I need the plate that carries one track's wheels on our model loader. It lies flat against the tub's side; the track's inner edge runs 4 mm from that side. x is rearward, z up from the ground.

- Tub: lower edge at z = 21; M2 threads at (-29, 41) and (14, 34).
- Drive motor inside the tub: 12 mm boss at (58.5, 42.7), coming through the side, with four M2 threads on a 17 mm square round it.
- Four roller axles, M2.5 threads in their ends, at x = -4.5, 14.5, 33.5 and 52.5, z = 13.7. Rear idler axle, the same, at (75.5, 16.5).
- Front idler's slide: M2.5 threads at (-26, 18) and (-17, 18), to be clamped anywhere within 4 mm fore and aft.

The machine weighs 35 N plus 10 N of load, and may stand on one track. The track pulls 26 N. Wet sand. 600 a year; the same plate should serve left and right.

All the wheel centres and the motor's position sit in one plate, so a single laser cut fixes the track's geometry. I take 2 mm stainless 304, painted black against wet sand. That thickness leaves 2 mm to the track's edge.

The outline is a band drawn round four circles: one at each end of the wheel line, one round the motor boss, one round the front tub screw. It has no inside corners. The wheel holes are 2.9 mm for M2.5 and lie below the tub's lower edge, so their screw heads sit on the back of the plate, clear of the tub, and can be reached. Below the roller holes 1.75 mm of metal remains.

Two slots of the same width give the idler's slide its 4 mm. The motor boss has a 12.2 mm hole, and the M2 screws 2.4 mm holes; those round the boss clamp plate, tub and motor together. The plate is flat with plain holes, so it turns over for the other side.

CAD program (CadQuery, mm):

```python
"""Inner plate. Its y is the brief's z, up from the ground; its z runs through the thickness, from the middle."""

from math import asin, atan2, cos, degrees, dist, radians, sin, sqrt
import cadquery as cq


def polar(point, length, angle):
    return point[0] + length * cos(radians(angle)), point[1] + length * sin(radians(angle))


def heading(start, end):
    return degrees(atan2(end[1] - start[1], end[0] - start[0]))


CLEAR = {1.6: 1.8, 2: 2.4, 2.5: 2.9}
PLATE = 2
BELT = 3
TREAD = 2.5
SPROCKET = (58.5, 42.7)
IDLER_R, REAR_IDLER_R, ROLLER_R, ROLLER_PITCH = 12.5, 11, 8.2, 19
IDLER, REAR_IDLER = (-32, TREAD + BELT + IDLER_R), (75.5, TREAD + BELT + REAR_IDLER_R)
ROLLERS = [(-4.5 + k * ROLLER_PITCH, TREAD + BELT + ROLLER_R) for k in range(4)]
AXLES = [IDLER, *ROLLERS, REAR_IDLER]
SLIDE_SCREWS = [(x, IDLER[1]) for x in (-26, -17)]
TAKE_UP = 4
FRAME_COVERS = [(14, 34), (33, 39.5)]
FRAME_SCREWS = [(-29, 41), FRAME_COVERS[0]]  # the front one stands above the track's treads
MOTOR_SQUARE = 17
MOTOR_SCREWS = [polar(SPROCKET, MOTOR_SQUARE / sqrt(2), 45 + 90 * k) for k in range(4)]


def blended(runs):
    """The outline of straight runs, each led into the next by an arc."""
    outline = cq.Workplane("XY").moveTo(*runs[0][0])
    for run, following in zip(runs, runs[1:] + runs[:1]):
        outline = outline.lineTo(*run[1]).tangentArcPoint(following[0], relative=False)
    return outline.close()


def band(circles):
    """A band led anticlockwise round circles (x, y, r); one with a negative r lies outside it."""
    edges = list(zip(circles, circles[1:] + circles[:1]))
    normals = [heading(a, b) + degrees(asin((a[2] - b[2]) / dist(a[:2], b[:2]))) - 90 for a, b in edges]
    return blended([(polar(a, a[2], normal), polar(b, b[2], normal)) for (a, b), normal in zip(edges, normals)])


result = (
    band([(-32, 17, 6.5), (REAR_IDLER[0], 17, 6.5), (*SPROCKET, 15.5), (*FRAME_SCREWS[0], 3.2)])
    .pushPoints([SPROCKET])
    .circle(12.2 / 2)
    .pushPoints(MOTOR_SCREWS + FRAME_SCREWS)
    .circle(CLEAR[2] / 2)
    .pushPoints(AXLES[1:])
    .circle(CLEAR[2.5] / 2)
    .pushPoints(SLIDE_SCREWS)
    .slot2D(TAKE_UP + CLEAR[2.5], CLEAR[2.5])
    .extrude(PLATE / 2, both=True)
)
```
